A track's front axle is pulled forward by an M6 hexagon screw on each side plate. Please design the abutment for that screw's head.

The part stands on the plate's outer face, where two M5 threads lie 28 mm apart, one above the other. Take the line through them as datum. The draw screw runs along the machine, midway between the threads and 9 mm off the plate. Its head is on the front side, turned with a ring spanner. From behind, the slide that it pulls comes up to 9 mm from the datum line. To the front there are 17 mm for this part and the screw's head. On one side of the machine's plates an arm passes 24 mm off the face.

Belt pull per screw: 360 N at most, toward the rear. Outdoors and wet. We need 48 a year.

The pull acts 9 mm off the plate and tries to tip the block: 360 N × 9 mm = 3.2 Nm. A block 16 mm long in the direction of pull tips about an edge 8 mm from its screws. They then see 400 N together, which is little for two M5.

So 16 mm square bar of 6061-T6 will do, sawn 44 mm long. It ends 8 mm behind the datum line, 1 mm short of the slide at full take-up. It stands 16 mm off the plate, which leaves room for low screw heads under the passing arm.

All that remains is drilling: two 5.5 mm holes, 28 mm apart, and a 6.6 mm hole across them for the draw screw. There are no threads in it, so the screw can't bind between block and slide. Black powder coating protects it.

CAD program (build123d, mm):

```python
"""Tension block. The plate's face is z = 0; y runs up the machine along the datum line, x along the machine."""

from functools import cache
from build123d import *

CLEAR = {3: 3.4, 4: 4.5, 5: 5.5, 6: 6.6, 8: 9}  # ISO 273 medium
BLOCK_W, BLOCK_H, BLOCK_T, BLOCK_HOLE = 16, 44, 16, 14
DRAW_OFF = 9  # the draw screw's axis from the plate: leaves room for a ring spanner round its head
STANDING = (Align.CENTER, Align.CENTER, Align.MIN)
CUT = Mode.SUBTRACT


def holes(d, points, plane=Plane.XY):
    with BuildSketch(plane) as pattern:
        with Locations(*points):
            Circle(d / 2)
    return pattern.sketch


@cache
def make_tension_block():
    with BuildPart() as part:
        Box(BLOCK_W, BLOCK_H, BLOCK_T, align=STANDING)
        with GridLocations(0, 2 * BLOCK_HOLE, 1, 2):
            Hole(CLEAR[5] / 2)
        extrude(holes(CLEAR[6], [(0, DRAW_OFF)], Plane.YZ), BLOCK_W, both=True, mode=CUT)
    return part.part


result = make_tension_block()
```
